- Long side of a six-sided welded deck frame that carries 2,500 kg on a motion platform.
- Datum: the frame's centre and the deck's top face. The outer face stands 832 mm from the centre, and the top lies flush with the deck.
- At each end it meets a short beam, 100 mm deep, at 120°. The outer corners are 2,093 mm apart.
- Inner beams land on its inside 386 and 778 mm each side of the middle. A 25 mm pad, welded under each end, carries the legs' bracket. Two arms, 50 mm thick, hang from it 135 mm each side of the middle.
- A leaning air cylinder pushes the arms up with 10.5 kN and inward with 4.3 kN, 300 mm inside the beam's centre line and 33 mm below it.
- In a crash stop the legs push its ends apart with 39 kN, 236 mm below its centre line.
- 60 a year; dry hall.

Bending and twist come together here, because the cylinder pushes well inside the beam. That calls for a closed section: square hollow section of S355, 100 x 100 x 6 mm, which matches the short beams' depth.

- **Cylinder:** taken as a beam on its ends, 4.7 kN m over 63,800 mm³ gives 74 MPa. The inward push bends it sideways with 1.9 kN m, which adds 30 MPa at the section's corners. Half the twist, 1.6 kN m, adds 16 MPa of shear.
- **Crash:** 39 kN at 236 mm is 9.2 kN m. If this tube took it all, that is about 144 MPa, plus 18 MPa of pull.

Even added together these come to about 270 MPa, under the steel's 355 MPa.

Both ends are sawn 30° off square, so that equal mitres make the 120° corners. The outer side is 2,093 mm long and the inner 1,977 mm. There are no holes: everything is welded on, and the frame's jig sets the places.

The part in build123d (millimetres):

```python
"""Side tube. The origin is its own middle: x runs along it, y outward and z up.
The frame's centre lies at y = -782, and the deck's top at z = 50."""

import math
from build123d import *

TUBE, TUBE_WALL, TUBE_R = 100, 6, 9
END_X, END_Y = 197, 1322
TAN30, COS30 = math.tan(math.radians(30)), math.cos(math.radians(30))
SIDE_X = END_Y * COS30 - END_X / 2


def bevel(own, point, outward):
    """Cuts off what lies beyond a plane through point, square to outward; own is the piece's frame."""
    origin = own.to_local_coords(Vector(point))
    split(bisect_by=Plane(origin, z_dir=own.to_local_coords(Vector(point) + outward) - origin), keep=Keep.BOTTOM)


def box_tube(w, h, wall, r, length):
    """A hollow section along x, about the origin."""
    with BuildPart() as tube:
        with BuildSketch(Plane.YZ):
            RectangleRounded(w, h, r)
            RectangleRounded(w - 2 * wall, h - 2 * wall, r - wall, mode=Mode.SUBTRACT)
        extrude(amount=length / 2, both=True)
    return tube.part


SIDE_TUBE_L, END_TUBE_L = (2 * x - TUBE * TAN30 for x in (SIDE_X, END_X))
length = SIDE_TUBE_L

with BuildPart() as tube:
    add(box_tube(TUBE, TUBE, TUBE_WALL, TUBE_R, length + TUBE))
    for s in (1, -1):
        bevel(Plane.XY, (s * length / 2, 0, 0), Vector(s, -TAN30, 0))

result = tube.part
```
